- Front half of the cover round a store robot's base. It keeps shoes, trolleys and mop water off battery and wheels, and must not feed a fire.
- Datum: the robot's centre, heights from the floor.
- It spans heights 38 to 217, and meets the rear half at the centre with a gap of 1, 458 wide there. It may reach 285 ahead.
- The base plate has ears out to 223 on both sides near the centre, at height 36 to 39.
- Two casters swing within 50 of points 161 to each side and 175 ahead.
- A laser scanner stands 214 ahead. Its beam leaves between heights 80 and 100 and needs 95° of free view. The opening gets a lining 3 thick.
- Fixings are bonded to the inside.
- The robot, 55 kg, may hit things at 0.5 m/s: 7 J.
- 300 a year.

At 300 a year a cover this large doesn't pay for an injection mould. I form it from 3 mm ABS of the V0 grade, which is tough, bonds well and puts itself out. The 7 J knock remains to be tested.

It leaves its form towards the front, so the sides close in by 1.5°. The front reaches 259 ahead, with corners of 38 radius.

The scanner's opening is 108 × 50, centred 85 high. With its lining, 102 stays free at 45 ahead of the scanner: 2 × atan(51 / 45) = 97°.

The front wall tucks in by 10 towards the floor. The sides stay upright, because tucked in as far their inner face would stand at 216 and hit the ears at 223. The upper edge rounds in by 4 all the way.

Low arches, 66 wide and 6.5 high, are routed over the casters together with the opening.

The model, in build123d:

```python
"""Skirt front."""

import functools
import math
from build123d import *

ENDS = FRONT, REAR = -1, 1
SIDES = (1, -1)
WALL = 3  # formed covers
SEAM = 1  # gap between covers
FAR = 2000  # reach of a through cut
HALF_WIDTH = 226
SIDE_DRAFT = 1.5  # the halves leave their forms front and rear
END_REACH = {FRONT: 256, REAR: 250}
END_BOW = 8
CORNER = {FRONT: 35, REAR: 55}
SKIRT_PROUD = 3
SKIRT_TUCK = ((38, 10), (63, 2.5), (88, 0))  # front and rear only
SKIRT_CROWN = ((193, 0), (205, 1), (217, 4))
LIDAR_Z, LIDAR_SLOT, CASTER_ARCH = 85, (108, 50, 5), (33, 6.5)
BREAKER_X, BREAKER_Z, BREAKER_SLOT = 158, 142, (16, 28, 3.5)
CASTER_X = 161


def tan(angle):
    return math.tan(math.radians(angle))


def facing(end, reach=0, z=0, x=0):
    """An upright plane that looks out of the front or the rear."""
    return Plane((x, end * reach, z), x_dir=(-end, 0, 0), z_dir=(0, end, 0))


def half_plan(end, inset=0, half=HALF_WIDTH, reach=None, bow=END_BOW):
    """The front or rear half of the plan: drafted sides, round corners and a bowed end."""
    reach = (reach or END_REACH[end]) - inset
    x, y = half - inset - (reach - bow) * tan(SIDE_DRAFT), end * (reach - bow)
    with BuildSketch(mode=Mode.PRIVATE) as plan:
        with BuildLine():
            Polyline((-x, y), (inset - half, 0), (half - inset, 0), (x, y))
            ThreePointArc((x, y), (0, end * reach), (-x, y))
        make_face()
        fillet([v for v in plan.vertices() if abs(v.Y) > 1], CORNER[end] - min(inset, 25))
    return plan.sketch


def lens(half, rise, skirt=0):
    """A circular segment on the x axis, with a strip under it."""
    with BuildSketch(mode=Mode.PRIVATE) as shape:
        with BuildLine():
            ThreePointArc((-half, 0), (0, rise), (half, 0))
            Polyline((half, 0), *([(half, -skirt), (-half, -skirt)] if skirt else []), (-half, 0))
        make_face()
    return shape.sketch


@functools.cache
def skirt_form(end, wall=0):
    with BuildPart(mode=Mode.PRIVATE) as form:
        with BuildSketch(Plane.XY.offset(SKIRT_TUCK[-1][0])):
            add(half_plan(end, wall - SKIRT_PROUD))
        extrude(amount=SKIRT_CROWN[0][0] - SKIRT_TUCK[-1][0])
        for rows in (SKIRT_TUCK, SKIRT_CROWN):
            for z, inset in rows:
                slope = 2 * math.sqrt(inset * abs(rows[0][1] - rows[2][1])) / (rows[2][0] - rows[0][0])
                inset += wall * (math.hypot(1, slope) - 1)
                all_round, at_end = (0, inset) if rows is SKIRT_TUCK else (inset, 0)
                with BuildSketch(Plane.XY.offset(z)):
                    add(half_plan(end, wall - SKIRT_PROUD + all_round, reach=END_REACH[end] - at_end))
            loft()
    return form.part


CASTER_ARCHES = [(side * CASTER_X, SKIRT_TUCK[0][0] - LIDAR_Z) for side in SIDES]
end = FRONT

with BuildPart() as skirt:
    add(skirt_form(end))
    add(skirt_form(end, WALL), mode=Mode.SUBTRACT)
    split(bisect_by=facing(end, SEAM / 2))
    with BuildSketch(facing(end, z=LIDAR_Z) if end == FRONT else facing(end, z=BREAKER_Z, x=BREAKER_X)):
        RectangleRounded(*(LIDAR_SLOT if end == FRONT else BREAKER_SLOT))
        if end == FRONT:
            with Locations(*CASTER_ARCHES):
                add(lens(*CASTER_ARCH, 5))
    extrude(amount=FAR, mode=Mode.SUBTRACT)

result = skirt.part
```
